As the moving blades of a 12 kV load switch leave a fixed contact, three plates beside it must draw off the arc and split it. Distances in mm run outward from the rotor's axis, or sideways from the blades' middle plane.

- Each plate slides into two facing grooves of a plastic chute, which run from 66 to a floor at 106. At the mouth they are 2.5 wide and span 45.8; at the floor 1.7 and 45.0. The plate is glued in, since half of the chutes open downwards, over the blades.
- A vent 28 wide leads through the floor, from 106 to 114. Hot gas must leave there, between the plates.
- The twin blades pass through the plate. Their outer faces lie 10 to each side and may float by 0.3. In the plate's plane they reach 91.
- Current up to 630 A, in dry SF6 at 0.4 bar.
- 14,400 plates a year.

Only a magnetic plate pulls an arc towards itself, so this is steel DC01, 1.5 mm thick and zinc plated. It is flat, and at 14,400 a year a blanking die pays.

Two legs, each 10.4 wide, stand beside the blades. The gap of 24 leaves 2 mm a side, or 1.7 when the blades float. Past the blades' reach, from 92 outward, the gap narrows to a vee that ends at about 100. The iron round the vee draws the arc in, and the three plates divide it.

The plate is 44.8 wide. The tapering grooves let it in easily and leave only 0.2 at their floor, where its shoulders rest. They do not grip it: the glue keeps it in. Between the shoulders a tongue 23 wide runs on into the vent, to 112, and keeps the gas streams apart almost to the outside. The legs end at 70, which is 4 inside the chute's mouth. All corners have a radius of 1.5.

The part in build123d (millimetres):

```python
"""Arc plate. The blades pass between its legs, whose iron draws the arc into the vee and splits it.
The origin lies level with the rotor's axis, 29, 35 or 41 beside it, in the blades' middle plane; outward is -Y, and sideways is Z."""

from build123d import *

def either(middle, half):
    return middle - half, middle + half


CONTACT_R = 106
ARC_PLATE_T = 1.5
CHUTE_FOOT = -114
CHUTE_MOUTH = -66
CHUTE_VENT = 14
ARC_PLATE_HALF = 22.4
ARC_PLATE_GAP = 12


def across(axis, start, end):
    """The plane from which a sketch is extruded over start to end: it shows (y, z), (x, z) or (x, y)."""
    return {"x": Plane.YZ.offset(start), "y": Plane.XZ.offset(-end), "z": Plane.XY.offset(start)}[axis]


def prism(sketch, axis, start, end, mode=Mode.ADD):
    plane = across(axis, start, end)
    extrude(plane * sketch, amount=end - start, dir=plane.z_dir, mode=mode)


def outline(points, radius=0):
    with BuildSketch() as sketch:
        Polygon(*points, align=None)
        if radius:
            fillet(sketch.vertices(), radius)
    return sketch.sketch


half = [(CHUTE_FOOT + 2, CHUTE_VENT - 2.5), (-CONTACT_R, CHUTE_VENT - 2.5), (-CONTACT_R, ARC_PLATE_HALF), (CHUTE_MOUTH - 4, ARC_PLATE_HALF), (CHUTE_MOUTH - 4, ARC_PLATE_GAP), (-92, ARC_PLATE_GAP)]
with BuildPart() as plate:
    prism(outline([(u, -v) for u, v in half] + [(-100, 0)] + half[::-1], 1.5), "x", *either(0, ARC_PLATE_T / 2))

result = plate.part
```
